- A cable sleeve enters a robot's elbow through a split plastic gland. This piece locates the gland over a rough cast hole about 47 mm wide.
- Datum: the gland's centre, x across and z up.
- Gland: 60 mm square flange, 43 mm spigot 4 mm long, four 5.5 mm holes at ±23, ±23 mm.
- Casting: M5 threads 12 mm deep behind those holes; M4 threads at (−23, −38) and (23, −51).
- Machined pad on the casting: corners near (−32, 36), (−32, −44), (30, −64) and (34, 36).
- The piece must stay in place while the gland is off and plugs are fed through.
- Load: tugs from the moving sleeve. 800 a year.

The cast hole is too rough and wide to centre a 43 mm spigot. A plate with a laser-cut 43.5 mm hole does it to 0.25 mm all round, and saves boring the casting.

The gland's M5 screws pass through the plate into the casting, so the sleeve's pull goes straight there. The plate only has to locate, and 2 mm of DC01 is enough. The spigot reaches 2 mm beyond it into the cast hole.

Two M4 screws of its own, low down where the gland's flange doesn't cover them, hold the plate when the gland is off. The outline follows the pad, with corners of 10 to 16 mm radius, and gives the square flange full support.

Eight millimetres of metal remain between the large hole and the M5 holes. The plate is tumbled and painted black.

CAD program (CadQuery, mm):

```python
"""Gland plate. The gland's centre, the brief's datum, lies here at x = 40, z = 170; the plate rests on the casting's pad at y = -68 and carries the gland at y = -70."""

import cadquery as cq

CLEAR = {4: 4.5, 5: 5.5}

GLAND_SPIGOT = 43
GLAND_HOLES = 2 * 23
J3_SEAT = -68
ELBOW_GLAND = (40, 170)
SIDE_COVER = [(8, 206, 10), (8, 126, 16), (70, 106, 14), (74, 206, 14)]
SIDE_COVER_HOLES = [(17, 132), (63, 119)]
thick = 2

plate = (
    cq.Workplane("XZ", origin=(0, J3_SEAT, 0))
    .polyline([(x, z) for x, z, r in SIDE_COVER])
    .close()
    .extrude(thick)
)
for x, z, r in SIDE_COVER:
    corner = cq.selectors.NearestToPointSelector((x, J3_SEAT - thick / 2, z))
    plate = plate.edges(corner).fillet(r)

result = (
    plate.faces("<Y")
    .workplane(origin=(0, J3_SEAT - thick, 0))
    .pushPoints(SIDE_COVER_HOLES)
    .hole(CLEAR[4])
    .center(*ELBOW_GLAND)
    .rarray(GLAND_HOLES, GLAND_HOLES, 2, 2)
    .hole(CLEAR[5])
    .pushPoints([(0, 0)])
    .hole(GLAND_SPIGOT + 0.5)
)
```
